- Unused isopropyl alcohol comes back to its drum through an insert in the bung. This part leads it down to near the drum's floor, so that it neither splashes nor foams.
- Datum: underside of the insert, with z downward.
- The return leaves the insert through eight 6 mm holes on a 28 mm circle.
- A 19.05 mm suction tube hangs on the same axis; its mouth is at z 835.
- Drum floor: z 844.
- Way in: a G2 bung thread, about 56 mm clear.
- Flow: up to 40 L/min, to leave at under 1 m/s.
- High-purity solvent; no corrosion, no particles.
- Needed: 60 a year.

The return holes already surround the suction tube, so the simplest path down is a larger tube round it. That needs no second opening in the insert.

The bore has to take in all eight holes, which reach a 34 mm circle. Tube of 38.1 × 1.2 has a bore of 35.7 and still passes the bung easily. The ring left round the suction tube is 1,001 − 285 = 716 mm². At 40 L/min the solvent leaves at 0.93 m/s, under the limit.

At 790 mm long, it ends 54 mm above the drum's floor, so the outlet stays submerged until the drum is nearly empty. It also stops 45 mm above the suction mouth.

The piece is 316L, sawn square and electropolished after it has been welded to the insert.

CAD program (build123d, mm):

```python
"""Return tube. Round the down tube: the return leaves it near the drum's floor at under 1 m/s, and does not splash."""

from build123d import *

RETURN_TUBE_D = 38.1
RETURN_TUBE = 790
HALF_INCH_WALL = 1.2


def turned(*profile, axis=Axis.Z, mode=Mode.ADD):
    """A closed (x, z) profile revolved about the axis."""
    with BuildSketch(Plane.XZ) as section:
        Polygon(*profile, align=None)
    revolve(section.sketch, axis, mode=mode)


def ring(outside, inside, z0, z1, mode=Mode.ADD):
    turned((inside / 2, z0), (outside / 2, z0), (outside / 2, z1), (inside / 2, z1), mode=mode)


outside = RETURN_TUBE_D
inside = RETURN_TUBE_D - 2 * HALF_INCH_WALL
length = RETURN_TUBE

with BuildPart() as piece:
    ring(outside, inside, 0, length)

result = piece.part
```
